Carry 100 A, continuously and outdoors, from two sprung contacts to a line connector. Datum is the centre of an M10 bolt on the top face of a steel bracket, 30 mm wide and 5 mm thick, which bends down behind the bolt with a 10 mm outer radius; its rear face is 24 mm behind. The connector's M10 carriage bolt, with a 10 mm square neck, passes through that rear face 36.5 mm down. The contacts are 11 mm wide, lie 17.5 mm to either side from 20.5 mm ahead, with their upper faces level with the bracket's, and are each clamped by M4 screws 26.5 and 37.5 mm ahead. A moving blade needs a 22 mm wide opening between them, from 19 mm ahead. A bronze casting clamps the conductor from above, between side walls that stand 32 mm apart at 8 mm behind the bolt and widen to 48 mm by 16 mm ahead. The bracket takes all mechanical load, and the conductor's metal is a large part of the cost. 30,000 a year.

Since the bracket carries the load, the conductor can be thin: ETP copper, 1.5 mm thick, stamped in a progressive die and tinned for its bolted joints.

Its 30 mm width matches the bracket and gives 45 mm², or 2.2 A/mm² at 100 A. Across the 11 mm bolt hole, 28.5 mm² remain, or 3.5 A/mm² over a short length. The 80 mm or so from fork to connector loses about 0.3 W.

Ahead of the bolt the strip flares to 46 mm and forks round the 22 mm opening. Each prong is 12 mm wide, slightly more than its contact, and both together have 36 mm². Holes of 4.5 mm pass the M4 screws; there the contact lies against the prong's underside and shares the current.

Behind, it follows the bracket's outer bend at 10 mm inner radius and lies flat on the rear face. The hole there is 11 mm square to pass the connector bolt's neck.

CAD program (CadQuery, mm):

```python
"""Terminal strip."""

from math import cos, radians, sin
import cadquery as cq


def polar(length, angle, start=(0, 0)):
    return (start[0] + length * cos(radians(angle)), start[1] + length * sin(radians(angle)))


def walk(start, *legs):
    """The corners of a path whose legs are (length, angle)."""
    points = [start]
    for length, angle in legs:
        points.append(polar(length, angle, points[-1]))
    return points


PIVOT_X = 127
BOLT_X = 57.5  # the M10 bolt at the origin; this and the blade's PIVOT_X are measured from the product's own axis
BOLT_HOLE = 11
SQUARE_HOLE = 11
SCREW_HOLE = 4.5
BAR_T, BAR_W, BAR_R, BAR_CORNER = 5, 30, 5, 3
LOWER_PATH = walk((15, -BAR_T / 2), (36.5, 180), (53.5, -90), (26, 0))
LOWER_CONNECTOR = -36.5
WINDOW_REAR, WINDOW_W, WINDOW_R = -50.5, 22, 5
CONTACT_W = 11
CONTACT_Y = 17.5
SCREWS_X = (-32, -43)
SCREWS = [(x, y) for y in (-CONTACT_Y, CONTACT_Y) for x in SCREWS_X]
STRIP_T, STRIP_Y = 1.5, CONTACT_Y + CONTACT_W / 2
STRIP_FLARE, STRIP_END = (10, 18), 43.5
STRIP_BACK = LOWER_PATH[1][0] - (BAR_T + STRIP_T) / 2
STRIP_FOOT = LOWER_CONNECTOR - 12
PIVOT_AHEAD = PIVOT_X - BOLT_X


def both_sides(half):
    return half + [(x, -y) for x, y in half[::-1]]


# Flat stock bent down at the back, with the corners of its foot rounded
inner_r = BAR_R + BAR_T
outer_r = inner_r + STRIP_T
outer_x = STRIP_BACK - STRIP_T / 2
inner_x = STRIP_BACK + STRIP_T / 2
strip = (
    cq.Workplane("XZ")
    .moveTo(STRIP_END, 0)
    .lineTo(STRIP_END, STRIP_T)
    .lineTo(outer_x + outer_r, STRIP_T)
    .tangentArcPoint((outer_x, STRIP_T - outer_r), relative=False)
    .lineTo(outer_x, STRIP_FOOT)
    .lineTo(inner_x, STRIP_FOOT)
    .lineTo(inner_x, -inner_r)
    .tangentArcPoint((inner_x + inner_r, 0), relative=False)
    .close()
    .extrude(BAR_W / 2, both=True)
    .faces("<Z")
    .edges("|X")
    .fillet(BAR_CORNER)
)

half = [(STRIP_FLARE[0], BAR_W / 2), (STRIP_FLARE[1], STRIP_Y), (STRIP_END, STRIP_Y)]
flare = (
    cq.Workplane("XY")
    .polyline(both_sides(half))
    .close()
    .extrude(STRIP_T)
    .edges("|Z and >X")
    .fillet(BAR_CORNER)
)

bolt_hole = cq.Workplane("XY").circle(BOLT_HOLE / 2).extrude(STRIP_T)
window = (
    cq.Workplane("XY", origin=(PIVOT_AHEAD, 0, 0))
    .rect(-2 * WINDOW_REAR, WINDOW_W)
    .extrude(STRIP_T)
    .edges("|Z")
    .fillet(WINDOW_R)
)
screw_holes = (
    cq.Workplane("XY", origin=(PIVOT_AHEAD, 0, 0))
    .pushPoints(SCREWS)
    .circle(SCREW_HOLE / 2)
    .extrude(STRIP_T)
)
square_hole = cq.Workplane("XY", origin=(STRIP_BACK, 0, LOWER_CONNECTOR)).box(
    SQUARE_HOLE, SQUARE_HOLE, SQUARE_HOLE
)

fork = strip.union(flare).cut(bolt_hole).cut(window).cut(screw_holes).cut(square_hole)

result = fork
```
